- Shows at a glance, without power, whether a valve is open or shut. It turns a quarter turn with the shaft that carries it.
- Datum: the top face of the signal box's cover.
- Shaft: 12 mm across up to 2 mm high, then 8 mm. From 10 to 26 mm it is a blade 3 mm thick, bevelled at the tip.
- Over it sits a fixed mask, a half ball of 25.5 mm inside radius centred 4 mm up, on a short skirt. Two opposite quarters are cut out as windows, round a middle 14 mm across that stays. With the valve shut, the blade's two narrow edges point at the windows.
- The two positions must fill the windows in turn, with room for printed words.
- The fitter drops it on from above and can't see the blade, so it should line itself up.
- It sits under a clear dome, dry, with no load but its own weight.
- Quantity: 5,000 a year.

The windows show two quarters at a time, so a full shell can carry both messages, printed on alternate quarters; a quarter turn swaps them. CLOSED must go on the two quarters that the slot's ends point to, and OPEN on the other two, or the indicator tells the opposite of the truth. The shell follows the mask at 25 mm radius, which leaves 0.5 mm all round. Its rim stays 0.5 mm above the cover.

With no load, an even 1.5 mm shell in ABS is enough. It moulds in a plain two-part tool, parted at the rim, and the outside stays smooth for printing, except at the crown: the hub is up to 4.2 mm thick beside the slot and may leave sink marks above it. The middle of the mask hides them.

A hub 11.6 mm across hangs from the crown down to 12 mm. The blade's tip meets its roof at 26 mm and sets the height, and the mask above keeps it from lifting off, so it needs no screw.

The slot in the hub is 3.1 to 3.2 mm wide over its top 5 mm, a close fit on the blade. Below that it opens over 9 mm into a funnel, about 23 degrees a side. As the indicator goes down, the funnel's flanks turn it into line with the blade. They can't do so if it lands within about 11 degrees of crosswise, or some 25 to 30 with friction: the blade's ends then rest on both flanks and the indicator stands about 10 mm high. The fitter must turn it, either way, until it drops, a quarter turn at most.

CAD program (CadQuery, mm):

```python
"""Indicator."""

import cadquery as cq
from math import cos, radians, sin, tan

SHAFT_TIP_D = 8
TIP_T = 3
SHAFT_STEP = 131
SHAFT_TOP = 155
DOME_Z = 129
DOME_CENTRE = 4
INDICATOR_R = 25


def turned(outline):
    """A solid of revolution from (radius, length) points."""
    return cq.Workplane("XZ").polyline(outline).close().revolve(360, (0, 0, 0), (0, 1, 0))


def post(r, start, end, draft=1.0):
    """A round post or core pin along Z, which narrows from start to end."""
    return turned([(0, start), (r, start), (r - abs(end - start) * tan(radians(draft)), end), (0, end)])


def bell(r, start):
    """A half ball about the dome's centre, on a drafted skirt."""
    edge = (r * cos(0.03), DOME_CENTRE + r * sin(0.03))
    middle = (r * cos(radians(45)), DOME_CENTRE + r * sin(radians(45)))
    return (
        cq.Workplane("XZ")
        .moveTo(0, DOME_CENTRE + r)
        .lineTo(0, start)
        .lineTo(edge[0] + (edge[1] - start) * 0.03, start)
        .lineTo(*edge)
        .threePointArc(middle, (0, DOME_CENTRE + r))
        .close()
        .revolve(360, (0, 0, 0), (0, 1, 0))
    )


top, mouth, r = SHAFT_TOP - DOME_Z, SHAFT_STEP + 10 - DOME_Z, SHAFT_TIP_D / 2

# the slot's funnel turns the indicator into line as it goes down over the blade
half = [(5.5, mouth), (TIP_T / 2 + 0.12, mouth + 9), (TIP_T / 2 + 0.07, top)]
slot = (
    cq.Workplane("XZ")
    .polyline(half + [(-x, z) for x, z in half[::-1]])
    .close()
    .extrude(SHAFT_TIP_D, both=True)
    .intersect(turned([(0, mouth), (r + 0.8, mouth), (r + 0.22, mouth + 1), (r + 0.1, top), (0, top)]))
)

# a full shell; CLOSED is printed on the quarters toward +Y and -Y, at the slot's ends, and OPEN on the other two
indicator = (
    bell(INDICATOR_R, 0.5)
    .cut(bell(INDICATOR_R - 1.5, -1))
    .union(post(5.8, top + 1.5, mouth, 0.6))
    .cut(slot)
)

result = indicator
```
